The right-hand side frame of a tilting wheelchair seat. It links the seat's cross bars, its pivot and the front of the armrest.

Datum: tilt pivot; x forward, z up.
- Pivot: flanged bush, 12 mm outside, flange 1 mm, and a 1.6 mm washer against the chassis.
- Three cross bars end 9 mm inboard of the chassis plate, which the seat sweeps past. M8 threads in the ends: x 65, 95, 265, 295, 420, 450, all at z −40.
- Armrest bar inboard, M6 threads: (458, 250), (480, 250).
- Lap belt, M6 bolt: (122, −11).
- Plastic covers, M4 screws from outside: (473, −11), (185, −9), (502, 243).
- 760 N down on the armrest. The backrest carries the armrest bar's rear end, which leaves at most 65 N m at the two M6 screws.
- 60 a year.

The 9 mm beside the chassis fixes the thickness. Bush flange and washer take 2.6, so a 6 mm plate leaves 0.4 mm of play. Nothing may then stand out from its outer face near the chassis, and the six M8 bar screws are countersunk.

The plate is an L: a beam 62 mm deep along the bars, and a post that leans forward to the armrest. The armrest load bends the post in the plate's plane, where it is strong. 65 N m over a section of 6 × 67 mm is about 15 MPa, far below the 240 of 6061-T6.

Laser cutting gives the outline in one pass. The inner corner between beam and post is rounded, and the end round the pivot is a generous eye for the pressed bush. Armrest and belt holes are 6.6 mm clearance. The cover screws get M4 threads in the plate, since no nut could be reached behind the covers.

CAD program (build123d, mm):

```python
"""Seat cheek right, the side frame. x is forward, y up (the brief's z) and z outward from the bars' ends.
The origin lies on the ground under the rear axle, so the brief's datum, the tilt pivot, is at (30, 528)."""

import math
from build123d import *

SEAT_PIVOT = (30, 528)  # so high that the chair, tilted fully with a 110 kg rider, stands on 10 degrees
SIDES = RIGHT, LEFT = (-1, 1)
CLEAR = {3: 3.4, 4: 4.5, 5: 5.5, 6: 6.6, 8: 9}
BUSH_D = 12
PROFILE_H = 30
CORE_PITCH = 30
SILL_FOOT = 503
SILL_TOP = 538
SHELL_SCREWS, LID_SCREW = [(503, 517), (215, 519)], (532, 771)
CHEEK_T = 6
CORE_BOLTS = [(488, 778), (510, 778)]
CORE_Z = (762, 794)
SEAT_BARS, SEAT_BAR_Z = (110, 310, 465), SILL_FOOT - PROFILE_H / 2
LAP_BELT_AT = (152, 517)
LOW, HIGH = (Align.CENTER, Align.CENTER, Align.MIN), (Align.CENTER, Align.CENTER, Align.MAX)
CUT = Mode.SUBTRACT


def polar(at, radius, angle):
    return at[0] + radius * math.cos(math.radians(angle)), at[1] + radius * math.sin(math.radians(angle))


def outline(corners):
    """A face through corners (x, y); a third number rounds the corner, or chamfers it if negative."""
    points, edges, ends = [Vector(c[0], c[1]) for c in corners], [], []
    for k, here in enumerate(points):
        size = corners[k][2] if len(corners[k]) > 2 else 0
        back, ahead = (points[k - 1] - here).normalized(), (points[(k + 1) % len(points)] - here).normalized()
        half = math.acos(max(-1, min(1, back.dot(ahead)))) / 2
        reach = size / math.tan(half) if size > 0 else -size
        ends.append((here + back * reach, here + (back + ahead).normalized() * (size / math.sin(half) - size) if size > 0 else None, here + ahead * reach))
    for k, (start, middle, end) in enumerate(ends):
        if (start - end).length > 1e-6:
            edges.append(Edge.make_three_point_arc(start, middle, end) if middle else Edge.make_line(start, end))
        if (end - ends[(k + 1) % len(ends)][0]).length > 1e-6:
            edges.append(Edge.make_line(end, ends[(k + 1) % len(ends)][0]))
    face = Face(Wire(edges))
    return face if face.normal_at().Z > 0 else -face


def prism(face, start, end, plane=Plane.XY, mode=Mode.ADD):
    extrude(plane.offset(start) * face, end - start, dir=plane.z_dir, mode=mode)


def rod(diameter, start, end, places=((0, 0),), plane=Plane.XY, mode=Mode.ADD):
    with Locations(*[plane.location * Pos(p[0], p[1], min(start, end)) for p in places]):
        Cylinder(diameter / 2, abs(end - start), align=LOW, mode=mode)


def holes(diameter, places, plane=Plane.XY, span=(-1000, 1000)):
    rod(diameter, *span, places, plane, CUT)


def countersink(size, places, plane):
    with Locations(*[plane.location * Pos(*p) for p in places]):
        Cone(size / 2, 1.12 * size, 0.62 * size, align=HIGH, mode=CUT)


def cores(member):
    return [polar(member[0], way * CORE_PITCH / 2, member[1] + 90) for way in SIDES]


def handed(part, side):
    return part if side == RIGHT else mirror(part, Plane.XY)


SEAT_BAR_CORES = [p for x in SEAT_BARS for p in cores(((x, SEAT_BAR_Z), 90))]
side = RIGHT

(x, z), foot = SEAT_PIVOT, SEAT_BAR_Z - 20
with BuildPart() as cheek:
    prism(outline([(x - 20, z - 12, 19), (75, foot, 30), (502, foot, 10), (511, SILL_FOOT + 8, 10), (542, CORE_Z[1], 6), (474, CORE_Z[1], 6), (444, SILL_TOP - 8, 10), (75, SILL_TOP - 8, 30), (x - 10, z + 27, 17)]), 0, CHEEK_T)
    holes(BUSH_D, [SEAT_PIVOT])
    holes(CLEAR[8], SEAT_BAR_CORES)
    countersink(8, SEAT_BAR_CORES, Plane.XY.offset(CHEEK_T))
    holes(CLEAR[6], CORE_BOLTS + [LAP_BELT_AT])
    holes(4, SHELL_SCREWS + [LID_SCREW])

result = handed(cheek.part, side)
```
